A motorised sample tray needs a fixed body that carries four lift-out quadrant racks of vials, standing at radii of 80 to 140 mm, around a central turn drive of 56 mm radius; the racks will be drawn to suit it, and users press each home with 25 N at the middle of its outer edge. From the rack floor and the turn axis, the chassis deck lies 9 mm down, with M3 screws at (±82.5, ±38.5) mm, a 3 mm hole at (-78, 0), a slot along x at (78, 0), and 8 mm thick foam pads at (±65.5, 0) to seal openings; a turning cap, 125 mm across, starts 36 mm up, and a rotor post at radius 50.5 to 57.2 mm, 6 mm wide at its root 43.5 mm up and narrowing by 1.5° a side to its tip 31 mm up, must stop ±173.6° from x. Spills and 70% ethanol must stay off the electronics inside, the limit is a 370 mm circle, and 3,000 are made yearly.

The body has to hold racks, shield the drive and stop the turn. At 3,000 a year a mould pays, so one PC-ABS part is to do all three.

The hub is 125 mm across and 35 mm high, which leaves an unsealed 1 mm running gap under the cap. With a flat top, the hub would fail to keep spills out: it would end flush with the cap, and a hanging drop is deeper than 1 mm, so liquid that runs down the cap could bridge the gap and creep in to the electronics. A 2.5 mm bevel around the hub's top therefore opens the gap to 3.5 mm at the outside, where the liquid arrives, and sheds drops outward. The bevel alone isn't enough: 1 mm remains at the cap's inner edge, and liquid that clings under the cap can still bridge it. Before the moulds are made, the cap needs a skirt too, which is asked of its designer: around the hub, 64.5 to 66 mm in radius and reaching 10 mm below the hub's top, which sheds the liquid outside. Water climbs less than 9 mm in the 1.7 mm left between skirt and hub; the racks must be drawn clear of the skirt. Four guides at the hub's foot, which end 7 mm below the skirt, each hook the inner corners of two racks. Steel from below forms the hooks' undersides, without slides; the foam, squeezed from 8 to 6 mm, shuts the two openings above the chassis. At the rim, a slot with a ramp in the middle of each bay catches a snap tab.

The 25 N acts 69 mm outside the 91 mm screw radius, so eight webs stiffen the floor out to the rim. Two dowels locate the part, and the chassis slot lets the plastic grow. A lug inside the hub meets the post flat from either side. A drain slot lets liquid out beyond the chassis deck.

The part in CadQuery (millimetres):

```python
"""Platen."""

import math
import cadquery as cq

CHASSIS_Z = 33
FLOOR_Z = 42
DECK_Z = 90
SHUT_OFF = 3
ROOT_R = 0.6
PLATEN_R, PLATEN_WALL, RIM_IN, RIM_H, SKIRT_H = 165, 3, 154.5, 5, 4.5
HUB_R, HUB_H, HUB_BEVEL = 62.5, 35, 2.5  # the bevel sheds drops outward
SLOTS, SLOT_R, SLOT_L, SLOT_W = 20, 159.8, 16, 3.5
RIB_FROM, RIB_TO, RIB_W, RIB_H = 82, 144, 5, 10
HOOK_R, HOOK_Z, HOOK_W, CURB_R = 66, 14, 15, 68.5
DRAIN_R, POINTER_R = 144, 138
WEB_ANGLE, MOUNT_R, INSERT_D, INSERT_L = 25, 91, 4, 5  # stiffening webs and screw bosses
SWING = 173.6
LUG_R = 52.5
LUG_H = 4
POST_Y = 3
WALL = 2.5
DOWEL_D = 3
FIXED_DOWEL = (-78, 0)
SLOT_DOWEL = (78, 0)
MOUNTS = [(i * MOUNT_R * math.cos(math.radians(WEB_ANGLE)), j * MOUNT_R * math.sin(math.radians(WEB_ANGLE))) for i in (-1, 1) for j in (-1, 1)]
CAST_DRAFT = 1.5
DECK_T = 4.5


def tan(degrees):
    return math.tan(math.radians(degrees))


def turned(part, angle):
    """The part turned about z."""
    return part.rotate((0, 0, 0), (0, 0, 1), angle)


def peg(d, height, draft=1):
    """A round post on z = 0 that narrows toward its free end; a negative height hangs down."""
    cone = cq.Solid.makeCone(d / 2, d / 2 - abs(height) * tan(draft), abs(height), cq.Vector(0, 0, 0), cq.Vector(0, 0, height))
    return cq.Workplane(obj=cone)


def block(x0, x1, half_y, z, height, draft=1):
    """A drafted block on the x axis, rooted at z; a negative height hangs down."""
    plane = cq.Plane(origin=((x0 + x1) / 2, 0, z), xDir=(1, 0, 0), normal=(0, 0, height))
    return cq.Workplane(plane).rect(x1 - x0, 2 * half_y).extrude(abs(height), taper=draft)


def revolved(*points):
    """A round body about z from its (radius, height) outline."""
    return cq.Workplane("XZ").polyline(points).close().revolve(360, (0, 0, 0), (0, 1, 0))


def dowel(gap):
    """A moulded pin that hangs down across a gap into a reamed hole."""
    return peg(DOWEL_D + 2 * gap * tan(0.6) - 0.02, -(gap + 1.8), 0.6)


def guide_pocket():
    """The room under a rack guide's hook, open through the floor."""
    ring = revolved((HUB_R - 0.4, -PLATEN_WALL), (HOOK_R + 0.9, -PLATEN_WALL), (HOOK_R, HOOK_Z), (HUB_R - 0.2, HOOK_Z))
    depth = HOOK_Z + PLATEN_WALL
    return ring.intersect(block(50, 80, HOOK_W / 2 + depth * tan(SHUT_OFF), -PLATEN_WALL, depth, SHUT_OFF))


def rack_guide():
    """Hook, pad and curb that take the inner corners of two racks."""
    inside = HUB_R - 1
    pad = revolved((inside, 0), (HUB_R + 1.7, 0), (HUB_R + 1.3, HOOK_Z + 0.5), (inside, HOOK_Z + 0.5)).intersect(block(50, 80, 16, 0, 20))
    hook = revolved((inside, HOOK_Z), (HOOK_R, HOOK_Z), (HOOK_R - 0.6, HOOK_Z + 4), (inside, HOOK_Z + 4)).intersect(block(50, 80, HOOK_W / 2, HOOK_Z, 4))
    curb = revolved((inside, 0), (CURB_R, 0), (CURB_R - 0.2, 3.5), (inside, 3.5)).intersect(block(50, 80, 10.2, 0, 4, 2))
    return pad.union(hook).union(curb)


def rib_bevel():
    return (
        cq.Workplane("XZ")
        .polyline([(RIB_TO + 1, 4), (RIB_TO + 1, 11), (RIB_TO - 6, 11)])
        .close()
        .extrude(RIB_W, both=True)
    )


def flipped(places):
    """The points mirrored about the x axis."""
    return [(x, -y) for x, y in places]


under, roof = -PLATEN_WALL, RIM_H - WALL
outline = [
    (HUB_R - PLATEN_WALL, HUB_H), (HUB_R - 2, under), (RIM_IN + 2.4, under), (RIM_IN + 2.7, roof),
    (PLATEN_R - 2.6, roof), (PLATEN_R - 2.3, -SKIRT_H), (PLATEN_R, -SKIRT_H), (PLATEN_R - 0.2, RIM_H),
    (RIM_IN + 0.2, RIM_H), (RIM_IN - 0.2, 0), (HUB_R + 1, 0), (HUB_R + 0.07, HUB_H - HUB_BEVEL), (HUB_R - HUB_BEVEL, HUB_H),
]
section = (
    cq.Sketch()
    .polygon(outline + outline[:1])
    .vertices(cq.selectors.BoxSelector((RIM_IN, roof + 1, -1), (PLATEN_R, RIM_H + 1, 1)))
    .chamfer(0.4)
    .reset()
    .vertices(cq.selectors.BoxSelector((0, -1, -1), (PLATEN_R, roof + 1, 1)))
    .fillet(ROOT_R)
    .reset()
)
body = cq.Workplane("XZ").placeSketch(section).revolve(360, (0, 0, 0), (0, 1, 0))

# ribs between the racks, cored from below, and the guides in line with them
rib = block(RIB_FROM, RIB_TO, RIB_W / 2, 0, RIB_H, 2).cut(rib_bevel())
core = block(RIB_FROM + 2, RIB_TO - 2.4, 1.1, under, RIB_H, 1.5).cut(rib_bevel().translate((0, 0, -2.5)))
guide, pocket = rack_guide(), guide_pocket()
for angle in (0, 90, 180, 270):
    body = body.union(turned(rib, angle)).union(turned(guide, angle))
    body = body.cut(turned(core, angle)).cut(turned(pocket, angle))

# rim slots; the middle one of each bay has a ramp that leads the rack's snap tab in
foot = SLOT_R + SLOT_W / 2 - 0.15
ramp = revolved(
    (foot, RIM_H - 1), (PLATEN_R - 0.2, RIM_H - 1), (PLATEN_R - 0.3, RIM_H + 3), (PLATEN_R - 1.2, RIM_H + 3), (foot, RIM_H)
).intersect(block(RIM_IN, PLATEN_R + 5, SLOT_L / 2 + 0.5, roof, 6, 2))
for angle in (45, 135, 225, 315):
    body = body.union(turned(ramp, angle))
body = body.cut(
    cq.Workplane("XY", origin=(0, 0, roof))
    .polarArray(SLOT_R, 180 / SLOTS, 360, SLOTS)
    .rect(SLOT_W, SLOT_L)
    .extrude(2 * WALL)
)
drain = cq.Workplane("XY").center(DRAIN_R, 0).slot2D(8, 4.5).extrude(under)
body = body.cut(turned(drain, -45))

# pointer that shows which way the tray goes into its bracket
pointer = (
    cq.Workplane("XY")
    .moveTo(POINTER_R, 0)
    .polygon(3, 2 * 5.4)
    .moveTo(POINTER_R, 0)
    .polygon(3, 2 * 3.8)
    .extrude(0.3)
)
body = body.union(turned(pointer, -135))

web = block(HUB_R - 1, RIM_IN + 1.5, 0.9, under, -4)
for side in (-1, 1):
    for angle in (0, 90, 180, 270):
        body = body.union(turned(web, angle + side * WEB_ANGLE))

# the lug that the rotor's post meets, flank on flank, from either side; it ends inside the hub's bevel
post = POST_Y - (DECK_Z - DECK_T - FLOOR_Z - HUB_H) * tan(CAST_DRAFT)
flank = [(-r, r * tan(180 - SWING) + post / math.cos(math.radians(SWING))) for r in (LUG_R, HUB_R - HUB_BEVEL - 0.2)]
lug = (
    cq.Workplane("XY", origin=(0, 0, HUB_H))
    .polyline(flank + flipped(flank[::-1]))
    .close()
    .extrude(-LUG_H, taper=1)
)
body = body.union(lug)

for x, y in MOUNTS:
    body = body.union(peg(2 * INSERT_D, CHASSIS_Z - FLOOR_Z - under).translate((x, y, under)))
body = body.cut(
    cq.Workplane("XY", origin=(0, 0, CHASSIS_Z - FLOOR_Z))
    .pushPoints(MOUNTS)
    .circle(INSERT_D / 2)
    .extrude(INSERT_L + 1.5)
)
for x, y in (FIXED_DOWEL, SLOT_DOWEL):
    body = body.union(dowel(FLOOR_Z + under - CHASSIS_Z).translate((x, y, under)))

result = body
```
